An actuator opens the litter box's door. When the box stands alone, a person must free the door from it by hand, without tools, and later put the same pin through another hole to hold the door up.

The pin joins the actuator's eye, 21 mm wide with a 10.05 mm bore, to two straps on the door. These are 5 mm thick with 10 mm reamed holes, and their inner faces are 22 mm apart. A horseshoe clip, 1 mm thick and made for an 8 mm groove, secures it outside the far strap. On the near side there is free room for a gloved hand.

The actuator pushes or pulls with at most 4 kN. The pin stays outdoors and gets dirty, but must still slide out after months. 100 a year.

Because it must still come out after months in the rain, I use stainless steel 303, which also turns well. One turned piece makes both pin and grip.

The shank is 9.95 mm, a free fit in the eye and straps. It spans 32 mm over both straps, and the 8 mm groove begins 0.6 mm further on, so the clip goes in clear of the strap. Its mouth is narrower than the groove's 8 mm, so it snaps on by hand and stays. A tapered tip finds the holes.

At 4 kN the shear is 26 MPa over two sections. Bending decides: with the load spread over the eye and taken at the straps' middles it is 16.5 N m, or 171 MPa. The steel yields at about 240 MPa.

The head is 16 mm in diameter and 30 mm long. A plain pin's head would only stop it; this one gives gloved fingers something to pull.

CAD program (build123d, mm):

```python
"""Release pin."""

from build123d import *

BEAM_H = 80
FORK_T = 10
LINK_X = 130
HANGER_IN, HANGER_T, BRUSH_RAM_X = 56, 4, 77
HANGER_OUT = HANGER_IN + 2 * HANGER_T
LUG_Z = (142, 206)
LUG_T = 6
BIG_FORK, BIG_LUG_T, SMALL_FORK, SMALL_LUG_T = 32, 8, 22, 5
TIP_BOSS_L = 60
TIP_ARM_T = 10


def profile(*corners):
    """A closed sketch through corners (a, b) or (a, b, radius)."""
    with BuildSketch(mode=Mode.PRIVATE) as sketch:
        with BuildLine():
            Polyline(*[c[:2] for c in corners], close=True)
        make_face()
        for a, b, r in (c for c in corners if len(c) > 2):
            fillet(sketch.vertices().sort_by_distance((a, b, 0))[0], r)
    return sketch.sketch


def spun(*corners, mode=Mode.ADD):
    """Corners (r, z) revolved about z."""
    revolve(Plane.XZ * profile(*corners), Axis.Z, mode=mode)


CLIPS = {10: (8, 16, 1), 16: (12, 23, 1.3), 20: (15, 29, 1.5), 25: (19, 37, 1.75)}  # DIN 6799 by shaft: groove, outside, thickness


def clevis_pin(d, grip, head=4):
    """The head lies under z = 0; the clip's groove begins 0.6 past the grip."""
    groove, _, t = CLIPS[d]
    r, a = d / 2 - 0.025, grip + 0.6
    tip = a + t + 2 + d / 5
    with BuildPart() as p:
        spun((0, -head), (d / 2 + 2.5, -head), (d / 2 + 3, 0.5 - head), (d / 2 + 3, 0), (r, 0), (r, a), (groove / 2, a), (groove / 2, a + t + 0.05), (r, a + t + 0.05), (r, tip - 1), (r - 1, tip), (0, tip))
    return p.part


PINS = {  # diameter, grip
    "Link pin": (10, HANGER_OUT), "Long link pin": (10, LINK_X + HANGER_OUT / 2 - BRUSH_RAM_X + SMALL_FORK / 2 + SMALL_LUG_T),
    "Small clevis pin": (10, SMALL_FORK + 2 * SMALL_LUG_T), "Release pin": (10, SMALL_FORK + 2 * SMALL_LUG_T), "Clevis pin": (16, BIG_FORK + 2 * BIG_LUG_T),
    "Swing pin": (16, LUG_Z[1] + LUG_T - LUG_Z[0]), "Kingpin": (20, BEAM_H + 2 * FORK_T), "Tipping pin": (25, TIP_BOSS_L + TIP_ARM_T + 0.3)}

result = clevis_pin(*PINS['Release pin'], head=30)
```
